We have an L-shaped steel post, 3 mm thick and 44 wide, that carries a bumper-like cheek on a floor robot. It needs stiffening on both edges. Measure from the top of its foot plate and from the front face of the upright at that level.

The upright is 103 high and leans back 4°. The inside of the bend has a 3 mm radius. The foot runs 144 back and is bolted down on the mid-plane at 93 and 131. Each edge of the foot has a notch 30.25 long and 3.1 deep, centred 58.4 back. The foot's underside must stay flat, because it sits on a deck.

When the robot drives into something, the upright sees up to 300 N rearward, 70 above the foot. Cheek screw heads reach to within 4 mm of each edge. Dry indoor use. Two per post, 800 a year.

The bare post can't take the push. 300 N × 70 mm is 21 N·m, and a 44 × 3 section has a modulus of only 66 mm³, so it would see 318 MPa and yield. A plate on edge along each side turns the post into a channel. Near the foot each plate is about 107 deep, and the stress falls to a few MPa.

I cut it from 3 mm S235, the same as the post, so the two weld easily and are powder-coated together. It is flat, so the laser does all the forming. At 3 mm it also stays clear of the screw heads.

The plate runs 110 back, past the first foot bolt, so the foot can't bend between upright and bolt. It tapers to 12 at the top, where the moment is gone. A 5 mm corner cut clears the bend. A 30 mm tenon drops into the notch and places the plate for welding. It goes 2.5 deep, which leaves 0.5 to the underside.

The model, in FreeCAD:

```python
"""Gusset. Two of them make a channel of each post that carries a cheek.

Drawn where it stands in the robot, with y running back and z up: the top of the foot plate is at z = 171,
the upright's front face at that level is at y = -193.4, and x = 0 is the middle of the gusset's own thickness.
"""

import math
import FreeCAD as App
import Part
from FreeCAD import Vector

SHELL = 3  # wall of the plastic cover that the post stands against
DRAFT = 4
UPPER_Z = 320
FRONT_Y = -186  # outer face of that cover, at UPPER_Z


def cos(a):
    return math.cos(math.radians(a))


def tan(a):
    return math.tan(math.radians(a))


UPPER_CHEEK_SCREW_Z = 262
PLATE = 3
TENON = 30
DECK_Z = 168
GUSSET_L = 110
GUSSET_TENON_Y = -135


def behind_front(z):
    return FRONT_Y + (z - UPPER_Z) * tan(DRAFT) + SHELL / cos(DRAFT)


top, foot = UPPER_CHEEK_SCREW_Z + 10, DECK_Z + PLATE
low, high = behind_front(foot + 5), behind_front(top)
back = PLATE / cos(DRAFT)

outline = [
    (low + back, foot + 5),
    (low + back + 5, foot),
    (low + GUSSET_L, foot),
    (low + GUSSET_L, foot + 8),
    (high + back + 12, top),
    (high + back, top),
]
points = [Vector(-PLATE / 2, y, z) for y, z in outline]
gusset = Part.Face(Part.makePolygon(points + points[:1])).extrude(Vector(PLATE, 0, 0))

tenon_h = 2 * PLATE - 1
tenon = Part.makeBox(PLATE, TENON, tenon_h, Vector(-PLATE / 2, GUSSET_TENON_Y - TENON / 2, foot - tenon_h / 2))

result = gusset.fuse(tenon).removeSplitter()
Part.show(result)
```
